- Joins two piston rods to the end of a slide's table. 1,500 a year.
- Datum: plate's back face, centre plane y = 0, machine base z = 0. The base runs on under the plate.
- Table end: z 37.5 to 60, 104 wide. M6 threads at y -32, -11, 11, z 50. Two 4 mm dowels at y ±22, z 48 stand out 5 mm.
- Rods at y ±25, z 16.5. Each ends in an 18 x 2 flange that pushes on the back face, an 11 mm shank reaching 6.65 mm forward from there, then an 18 x 1.6 washer and a 3.3 mm screw head, all to stay behind the front face. Float needed: 0.2 mm radial, 0.15 mm axial.
- A fixed rail end, 18.4 wide, z 30 to 42, reaches up to 5 mm past the back face.
- Tools on the front: M6, with 12 H7 centring 40 apart.
- Load: 982 N forward, shared by the rods.

The rods push 33.5 mm below the table screws, so the plate works in bending. At 12 mm thick, about 52 mm of solid width is left at the screw line: 982 x 33.5 / 1,260 = 26 MPa, easy for 6061-T6. It is milled from flat bar in two set-ups, back and face, then anodised.

Each rod hole is 11.4 mm, which gives the radial float. A counterbore 5.5 deep leaves a 6.5 mm land under the 6.65 mm shank, and that is the end play. It also sinks washer and screw head.

One dowel sits in a hole and the other in a slot 1.5 mm longer, so their spacing need not be exact. A pocket 21.4 x 15 and 5.5 deep clears the rail end by 0.5 mm at its deepest. The lower edge is 2 mm above the base. Four more M6 threads on 86 x 40 take larger tools.

The model, in CadQuery:

```python
"""Yoke plate.

x = 0 is the front face of the slide's fixed housing, 2 mm behind the plate's back face when the slide is retracted; the plate's front looks toward -x.
"""

import math
import cadquery as cq

WIDTH = 104
HEIGHT = 60
HALF = WIDTH / 2
SIDES = (-1, 1)
EDGE = 1.5  # bevel along the top of table and yoke
LEAD = 0.4  # lead-in of seats and holes
DRILL_POINT = 118
M6 = 6
M6_CLEAR = 6.6
M6_HEAD_D, M6_HEAD_DEPTH = 10.5, 6.3  # counterbore for ISO 4762 M6
CENTRING_D, CENTRING_DEPTH = 12, 2.6  # H7 recess for a 12 mm centring sleeve
GRID = 40  # between the centring recesses, and between the upper and lower outer tool threads
TOOL_THREAD = M6
BORE_Y = 25
BORE_Z = 16.5
BALL_Y = 10
RAIL_GAP = 1.6
CENTRE_X = -5
CENTRE_H = 12
CENTRE_Z = 30
CENTRE_W = 2 * BALL_Y - RAIL_GAP
YOKE_GAP = 2
TABLE_X = -YOKE_GAP
YOKE_T, YOKE_Z = 12, 2
YOKE_FACE = TABLE_X - YOKE_T
YOKE_SCREWS = ((-32, 50), (-11, 50), (11, 50))  # y, z
DOWELS = ((-22, 48), (22, 48))  # y, z
DOWEL_D = 4
DOWEL_IN_YOKE = 5
DOWEL_PILOT = DOWEL_D - 0.2
DOWEL_SPARE = 0.5  # of a seat's depth, past its dowel
DOWEL_FLOAT = 1.5  # the yoke takes the near dowel in a hole and the far one in a slot that is so much longer
YOKE_HOLES = [(side * 43, 10 + rise) for side in SIDES for rise in (0, GRID)]  # y, z
YOKE_CENTRING = [(side * GRID / 2, 34) for side in SIDES]  # y, z
RAIL_ROOM, RAIL_POCKET_R = 1.5, 3  # a pocket in the yoke's back clears the centre rail's front end
RAIL_POCKET_W, RAIL_POCKET_H, RAIL_POCKET_Z = CENTRE_W + 2 * RAIL_ROOM, CENTRE_H + 2 * RAIL_ROOM, CENTRE_Z + CENTRE_H / 2
RAIL_POCKET_DEPTH = 0.5 - CENTRE_X  # still clear with the yoke against the housing
FLOAT = 0.2
COUPLING_SHANK = 11
COUPLING_SINK = 5.5  # takes washer and screw head
WASHER_D = 18
TO_REAR = 90  # turn about y
TO_FRONT = -90


def point_length(d):
    return d / 2 / math.tan(math.radians(DRILL_POINT / 2))


def stepped_hole(*steps, point=False):
    """What a hole of (diameter, depth) steps takes away below z = 0, with a lead-in at its mouth."""
    mouth = steps[0][0]
    outline, top = [(0, 0), (mouth + 2 * LEAD, 0)], LEAD
    for d, depth in steps:
        outline += [(d, -top), (d, -depth)]
        top = depth
    outline.append((0, -top - point * point_length(steps[-1][0])))
    return (
        cq.Workplane("XZ")
        .polyline([(d / 2, z) for d, z in outline])
        .close()
        .revolve(360, (0, 0), (0, 1))
    )


def dowel_hole(depth, d=DOWEL_D):
    return stepped_hole((d, depth + DOWEL_SPARE), (DOWEL_PILOT, depth + DOWEL_SPARE + 1), point=True)


def cut_holes(body, hole, x, turn, places):
    """Cut the hole into the body's face at x, at each (y, z) place."""
    hole = hole.rotate((0, 0, 0), (0, 1, 0), turn)
    for y, z in places:
        body = body.cut(hole.translate((x, y, z)))
    return body


def yoke_outline():
    return [(-HALF, YOKE_Z), (HALF, YOKE_Z), (HALF, HEIGHT - EDGE), (HALF - EDGE, HEIGHT), (-HALF + EDGE, HEIGHT), (-HALF, HEIGHT - EDGE)]


couplings = [(side * BORE_Y, BORE_Z) for side in SIDES]  # y, z

yoke = cq.Workplane("YZ", origin=(YOKE_FACE, 0, 0)).polyline(yoke_outline()).close().extrude(YOKE_T)
yoke = cut_holes(yoke, stepped_hole((WASHER_D + 4 * FLOAT, COUPLING_SINK)), YOKE_FACE, TO_FRONT, couplings)
yoke = cut_holes(yoke, stepped_hole((M6_HEAD_D, M6_HEAD_DEPTH), (M6_CLEAR, YOKE_T)), YOKE_FACE, TO_FRONT, YOKE_SCREWS)
yoke = cut_holes(yoke, stepped_hole((TOOL_THREAD, YOKE_T)), YOKE_FACE, TO_FRONT, YOKE_HOLES)
yoke = cut_holes(yoke, stepped_hole((CENTRING_D, CENTRING_DEPTH), (TOOL_THREAD, YOKE_T)), YOKE_FACE, TO_FRONT, YOKE_CENTRING)
yoke = cut_holes(yoke, dowel_hole(DOWEL_IN_YOKE), TABLE_X, TO_REAR, DOWELS[:1])
for lead, depth, taper in ((0, DOWEL_IN_YOKE + DOWEL_SPARE, 0), (LEAD, LEAD, 45)):
    width = DOWEL_D + 2 * lead
    yoke = yoke.cut(
        cq.Workplane("YZ", origin=(TABLE_X, *DOWELS[1]))
        .slot2D(DOWEL_FLOAT + width, width)
        .extrude(-depth, taper=taper)
    )
yoke = cut_holes(yoke, stepped_hole((COUPLING_SHANK + 2 * FLOAT, YOKE_T - COUPLING_SINK)), TABLE_X, TO_REAR, couplings)
for lead, depth, taper in ((0, RAIL_POCKET_DEPTH, 0), (LEAD, LEAD, 45)):
    yoke = yoke.cut(
        cq.Workplane("YZ", origin=(TABLE_X, 0, RAIL_POCKET_Z))
        .rect(RAIL_POCKET_W - 2 * RAIL_POCKET_R, RAIL_POCKET_H - 2 * RAIL_POCKET_R)
        .offset2D(RAIL_POCKET_R + lead)
        .extrude(-depth, taper=taper)
    )

result = yoke
```
